A fixed tube has to keep a 10 mm H10 hole clear through an air gripper, while a piston assembly slides along its outside. Depths (mm) run back from the gripper's face.

The cap at the rear has a seat 13.5 across, from depth 52 to 48.5, then an 11.5 bore to depth 44 with an O-ring for an 11.4 shaft. A sliding seal for the same shaft travels between depths 26 and 34. The moving bore round it is 11.8. A front plate supports the tube in an 11.45 hole from depth 2 to the face. The tube goes in from the rear; before it does, the seals' bores are as small as 10.9.

A chromed push rod, 9.92 in diameter, slides inside by 5 mm. Its spanner flats come back to 11 in front of the face and must not enter. Outside pressure is 0.6 MPa. 1,000 pieces yearly.

Between a 10 mm hole and an 11.4 mm shaft there is a wall of only 0.69 mm. Outside pressure stresses it by 0.6 × 5.7/0.69 = 5 MPa, so the wall is ample. I use stainless 304, turned and reamed from seamless tube. The outside is ground, because a seal slides on it.

A collar at the rear, 3.5 mm long and 13.53 across, presses into the cap's seat with 0.03 mm of interference. The press closes the bore slightly, so it is reamed to 10.02 to keep it in H10 there.

The nose is a 20° cone, 1.2 mm long, down to 10.5 mm. That starts inside the relaxed seals, which then open without being cut. Its inner edge is only deburred, to keep some land on the thin end.

The tube is 61 mm long and stands 9 mm in front of the face, 2 short of the rod's flats.

The part in OpenSCAD (millimetres):

```openscad
// Centre tube. Origin: the middle of its rear end.

$fn = 96;

EDGE = 0.3;  // chamfer: a broken edge
LEAD = 0.5;  // chamfer: a lead-in
TUBE_LEAD = 1.2;  // the tube's nose, which starts inside the bores of its two seals
TUBE_LEAD_ANGLE = 20;
TUBE_FLARE = 2 * TUBE_LEAD * tan(TUBE_LEAD_ANGLE);
GUIDE_L = 22;
BODY_L = 34;
BODY_Z = -GUIDE_L;
CLIP_DEPTH = 6;
CAP_Z = BODY_Z - BODY_L + CLIP_DEPTH;
TUBE_D = 11.4;
TUBE_BORE = 10;
TUBE_PROUD = 9;
TUBE_REAM = TUBE_BORE + 0.02;  // the bore is still H10 where the press fit closes it
CAP_HUB_H = 2;
COLLAR_D = 13.5;  // the tube's collar is pressed into the cap's rear hub
COLLAR_L = 3.5;
COLLAR_PRESS = 0.03;
TUBE_BREAK = 0.05;  // the front edge of its bore is only deburred, which leaves the nose a land
TUBE_Z = CAP_Z - CAP_HUB_H;
TUBE_L = TUBE_PROUD - TUBE_Z;

// A solid of revolution through (diameter, z) points.
module turned(points) {
    rotate_extrude()
        polygon([for (p = points) [p[0] / 2, p[1]]]);
}

collar = COLLAR_D + COLLAR_PRESS;

module tube() {
    turned([
        // outside, from the rear to the nose
        [collar, 0],
        [collar, COLLAR_L - EDGE],
        [collar - 2 * EDGE, COLLAR_L],
        [TUBE_D, COLLAR_L],
        [TUBE_D, TUBE_L - TUBE_LEAD],
        [TUBE_D - TUBE_FLARE, TUBE_L],
        // bore, from the nose to the rear
        [TUBE_REAM + 2 * TUBE_BREAK, TUBE_L],
        [TUBE_REAM, TUBE_L - TUBE_BREAK],
        [TUBE_REAM, LEAD],
        [TUBE_REAM + 2 * LEAD, 0]
    ]);
}

tube();
```
